The plate that rides up and down on a robot's vertical rail and carries the turning unit. 300 a year.

Datum: rail axis, middle between the two blocks, block tops. Millimetres, right and up positive.
- Blocks at ±41.3 up; M4 threads 26 by 26, 5 deep. The upper block ends at +72.
- Turning unit: its flange lies on the plate's front from -24 to +16 across and -88 to +26 up. M5 screws at (-16, -82), (8, -82) and (0, 19).
- Belt clamp behind: M4 screws at (36.5, 21) and (36.5, 35).
- Two spring posts behind, M4, at (-25, -88) and (61, -88), pulled up by 19 N each.
- Sensor flag on the top edge at +72: M3 at -19 and -26 across.
- Load: 50 N, 60 in front of the plate's front face.
- Room: -33.5 to +69.5 across, -95 to +75 up, where cables cross above the plate.

Everything but the sensor flag bolts to one flat face or the other, so a plain 6061 plate does it: 100 by 165 mm and 10 mm thick, laser-cut, with the holes drilled on the mill. It is 1.5 mm clear of the cover on both sides and 2 mm above the lower limit.

The flange lies over the lower block's screws. All eight block screws are therefore sunk by 4.5 mm, which hides an M4 head of 4 mm. The remaining 5.5 mm lets an M4 × 10 enter the block by 4.5 of its 5 mm.

The turning unit's weight tips forward: 50 N × 60 mm = 3 N m. Its screws are 101 mm apart in height, so the upper one is drawn by 30 N. A thread through 10 mm of plate takes that easily.

The spring posts' threads also go right through. The flag's two go 9 mm into the top edge, at mid-thickness.

The model, in build123d:

```python
"""Z slide.

x runs right, y up and z forward; the brief's datum lies at x = -18, y = 924, z = 28.
In make_z_slide, UP therefore points forward, DOWN back, and FRONT down.
"""

from functools import cache
from build123d import *

CLEAR = {2.5: 2.9, 3: 3.4, 4: 4.5, 5: 5.5, 6: 6.6, 8: 9}  # ISO 273 medium
RIGHT = (1, 0, 0)
BACK = (0, 1, 0)
FRONT = (0, -1, 0)
UP = (0, 0, 1)
DOWN = (0, 0, -1)
SIDES = (-1, 1)
RAILS = {20: (17.5, 60, 5, 9, 44, 77.5, 30, (32, 36), 5), 15: (15, 60, 4, 9.7, 34, 61.4, 28, (26, 26), 4), 9: (6.5, 20, 3, 3, 20, 29, 10, (15, 10), 3)}
RAIL_OVERRUN = 6  # of the rail past its blocks at both ends
BUFFER_H = 15
END_STOP = (12, 20, 18)
END_STOP_PITCH = 10
NEMA23_PITCH = 47.14
FORK_REACH = 28
TENSION_GAP = 6
CLAMP_L = 40
CLAMP_SCREW_X = 0.5
CLAMP_SCREWS = [(CLAMP_SCREW_X, -7), (CLAMP_SCREW_X, 7)]
FLAG_REACH = 26
FLAG_BLADE = 10
FLAG_SCREWS = (8, 15)
SENSOR_PITCH = 18
PLATE_T = 10  # thickness of this plate
HEAD_X = -242
Z_PLATE_Y = 538
Z_RAIL_X, Z_BELT_X, Z_CLAMP_Z, Z_MOTOR_Z, Z_FLAG_X, Z_SLIDE_Z, Z_GUIDE_L, Z_RANGE = -18, 18, 28, 1043, -29, 924, 144, (-100, 0)
Z_FOOT = (30, 10, 24)
Z_FOOT_Z = 736
Z_SLIDE_W = 100
Z_SLIDE_Z0 = 831
SPRING_X = 43
SPRING_Z = (836, 1007)
SHAFT_X = -22
HOUSING_H = 88
HOUSING_Z = 848
HOUSING_TOP = HOUSING_Z + HOUSING_H
HOUSING_SCREWS = [(-12, HOUSING_Z - 6), (12, HOUSING_Z - 6), (Z_RAIL_X - SHAFT_X, HOUSING_TOP + 7)]
Z_FRAME = Plane(origin=(HEAD_X, Z_PLATE_Y, 0), x_dir=RIGHT, z_dir=FRONT).location


class Slide:
    """A belt axis: its rails, where its belt runs, and what follows from them."""

    def __init__(self, frame, rail, rail_x, middle, length, travel, belt_x, clamp_y, anchor, motor, flag_x, flag_end, home):
        self.frame, self.rail, self.belt_x, self.middle, self.motor, self.length = frame, rail, belt_x, middle, motor, length
        _, pitch, _, _, _, block_l, self.height, pattern, _ = RAILS[rail]
        start, end = middle + travel[0] - length / 2, middle + travel[1] + length / 2
        self.rail_l, self.anchor = end - start + 2 * RAIL_OVERRUN, anchor
        self.rails = [(x, (start + end) / 2, 0) for x in rail_x]
        self.rail_holes = [(x, y + step, 0) for x, y, _ in self.rails for step in spaced(self.rail_l, pitch)]
        self.blocks = [(x, middle + s * (length - block_l) / 2, 0) for x in rail_x for s in SIDES]
        self.block_holes = [(x + u, y + v, self.height) for x, y, _ in self.blocks for u, v, _ in square(*pattern)]
        self.stops = [(belt_x, middle + clamp_y + run + s * (CLAMP_L / 2 + BUFFER_H + END_STOP[1] / 2), 0) for s, run in zip(SIDES, travel)]
        self.stop_holes = [spot for stop in self.stops for spot in shifted(pair(BACK, END_STOP_PITCH), stop)]
        self.idler = anchor + TENSION_GAP + FORK_REACH
        self.motor_holes = shifted(square(NEMA23_PITCH), (belt_x, motor, 0))
        self.clamp = (belt_x, middle + clamp_y, self.height)
        self.clamp_holes = shifted(CLAMP_SCREWS, self.clamp)
        self.flag = Pos(flag_x, middle + flag_end * length / 2, self.height) * Rot(0, 0, 90 + flag_end * 90)
        self.flag_holes = [(flag_x - flag_end * x, middle + flag_end * length / 2, self.height + PLATE_T / 2) for x in FLAG_SCREWS]
        self.sensor = (flag_x, middle + travel[home > 0] + flag_end * (length / 2 + FLAG_REACH - FLAG_BLADE / 2) + home, 0)
        self.sensor_holes = shifted(pair(BACK, SENSOR_PITCH), self.sensor)


def spaced(length, pitch):
    """Holes at a pitch, centred on a length."""
    count = int((length - pitch / 2) // pitch) + 1
    return [(k - (count - 1) / 2) * pitch for k in range(count)]


def square(a, b=None):
    return [(u * a / 2, v * (b or a) / 2, 0) for u in SIDES for v in SIDES]


def pair(way, pitch):
    return [tuple(Vector(way) * s * pitch / 2) for s in SIDES]


def shifted(spots, by):
    return [tuple(Vector(spot) + Vector(by)) for spot in spots]


Z_AXIS = Slide(Z_FRAME, 15, [Z_RAIL_X], Z_SLIDE_Z, Z_GUIDE_L, Z_RANGE, Z_BELT_X, Z_CLAMP_Z, Z_FOOT_Z + Z_FOOT[1], Z_MOTOR_Z, Z_FLAG_X, flag_end=1, home=1)
STANDING = (Align.CENTER, Align.CENTER, Align.MIN)


def block(xs, ys, zs, mode=Mode.ADD):
    with Locations((xs[0], ys[0], zs[0])):
        Box(xs[1] - xs[0], ys[1] - ys[0], zs[1] - zs[0], align=Align.MIN, mode=mode)


def about(size):
    return (-size / 2, size / 2)


def bosses(spots, way, d, length, mode=Mode.ADD):
    with Locations(*[Plane(origin=spot, z_dir=way) for spot in spots]):
        Cylinder(d / 2, length, align=STANDING, mode=mode)


def holes(spots, way, d, depth):
    bosses(spots, way, d, depth, Mode.SUBTRACT)


def at_height(spots, z):
    return [(spot[0], spot[1], z) for spot in spots]


@cache
def make_z_slide():
    low, top = Z_AXIS.height, Z_AXIS.height + PLATE_T
    with BuildPart() as slide:
        block(about(Z_SLIDE_W), (Z_SLIDE_Z0, Z_SLIDE_Z + Z_GUIDE_L / 2), (low, top))
        holes(Z_AXIS.block_holes + Z_AXIS.clamp_holes, UP, CLEAR[4], PLATE_T)
        holes(at_height(Z_AXIS.block_holes, top), DOWN, 8, 4.5)
        holes([(SHAFT_X + x, z, top) for x, z in HOUSING_SCREWS], DOWN, 5, PLATE_T)
        holes([(s * SPRING_X, SPRING_Z[0], top) for s in SIDES], DOWN, 4, PLATE_T)
        holes(Z_AXIS.flag_holes, FRONT, 3, 9)
    return slide.part


result = make_z_slide()
```
